- Ties together the two side plates of a camera head near the top, and carries one edge of a circuit board.
- Datum: the line through the side plates' M4 screws, midway between the plates.
- Side plates: inner faces at Y ±46, one M4 screw through each on the datum line.
- Sheet cover, outer side: its inner face is 6.8 mm from the line, with a rubber seal squeezed to 0.8 between. The seal is 8 mm high, centred on the line. Two M3 cover screws at Y ±26.
- Sheet cover, top: inner face 8 mm above the line. The bend between top and outer side has an inner radius of 4 mm.
- Circuit board: lies against the bar from below, 6 mm under the line. Two M3 screws at Y ±16.
- The head can be grabbed with 300 N.
- 40 a year.

Seal and board each fix one face at 6 mm from the screw line. A 12 mm square section puts both there and leaves 2 mm under the cover's top. It also backs the 8 mm seal over its full height. The tightest spot is the upper outer edge: left sharp, it clears the cover's bend by only 0.2 mm, and the cover's screws have 0.4 mm of play in its holes, so the two can touch. A 1 mm chamfer on the four long edges leaves 0.6 mm there, and still 0.5 mm when the cover sits 0.4 mm low.

The length is 92, exactly the distance between the side plates, so the end screws pull them square against it. Each end has an M4 thread 9 mm deep. The M3 holes go right through, which is easier to tap than blind ones; those for the cover and those for the board cross the bar at right angles, 10 mm apart, so they don't meet.

6061-T6 holds small threads well. The bars are milled from plate, and a jig sets the holes in ends and flank.

CAD program (FreeCAD, mm):

```python
"""Tie bar."""

import math

import FreeCAD as App
import Part
from FreeCAD import Vector


def tan(degrees):
    return math.tan(math.radians(degrees))


def corners(dx, dy, x=0, y=0):
    """The four corners of a hole pattern dx by dy."""
    return [(x + a * dx / 2, y + b * dy / 2) for a in (-1, 1) for b in (-1, 1)]


PITCH = {2: 0.4, 3: 0.5, 4: 0.7, 5: 0.8, 6: 1, 8: 1.25, 10: 1.5}
TAP_DRILL = {2: 1.6, 3: 2.5, 4: 3.3, 5: 4.2, 6: 5, 8: 6.8, 10: 8.5}
DRILL_POINT = 140
SIDES = (-1, 1)  # right, left
SEALED = 0.8
BODY_L = 124
BODY_HALF = 46
HOOD_T = 2
HOOD_SCREW_Y = 26
TIE = 12
TIE_EDGE = 1  # chamfer that clears the bend of the cover
SIDE_THREAD = 9
FLOOR_HALF_L = BODY_L / 2 - HOOD_T - SEALED
TIE_X = FLOOR_HALF_L - TIE / 2
HEAD_BOARD_HOLES = corners(2 * TIE_X, 32)


def holes(spots, d, depth, direction):
    return [Part.makeCylinder(d / 2, depth, spot, direction) for spot in spots]


def drilled_depth(d, thread):
    return thread + 3 * PITCH[d]


def tapped(spot, direction, d, thread):
    """Blind threads, drilled three pitches deeper."""
    core, depth = TAP_DRILL[d] / 2, drilled_depth(d, thread)
    bore = Part.makeCylinder(d / 2, thread, spot, direction)
    drill = Part.makeCylinder(core, depth, spot, direction)
    point = Part.makeCone(core, 0.01, core / tan(DRILL_POINT / 2), spot + direction * depth, direction)
    return bore.multiFuse([drill, point]).removeSplitter()


TIE_BOARD_SCREWS = [(0, y) for y in sorted({y for _, y in HEAD_BOARD_HOLES})]

part = Part.makeBox(TIE, 2 * BODY_HALF, TIE, Vector(-TIE / 2, -BODY_HALF, -TIE / 2))
long_edges = [e for e in part.Edges if abs(e.Length - 2 * BODY_HALF) < 1e-6]
part = part.makeChamfer(TIE_EDGE, long_edges)
for side in SIDES:
    part = part.cut(tapped(Vector(0, side * BODY_HALF, 0), Vector(0, -side, 0), 4, SIDE_THREAD))
part = part.cut(holes([Vector(-TIE / 2, way * HOOD_SCREW_Y, 0) for way in SIDES], 3, TIE, Vector(1, 0, 0)))
part = part.cut(holes([Vector(x, y, -TIE / 2) for x, y in TIE_BOARD_SCREWS], 3, TIE, Vector(0, 0, 1)))

result = part.removeSplitter()
Part.show(result)
```
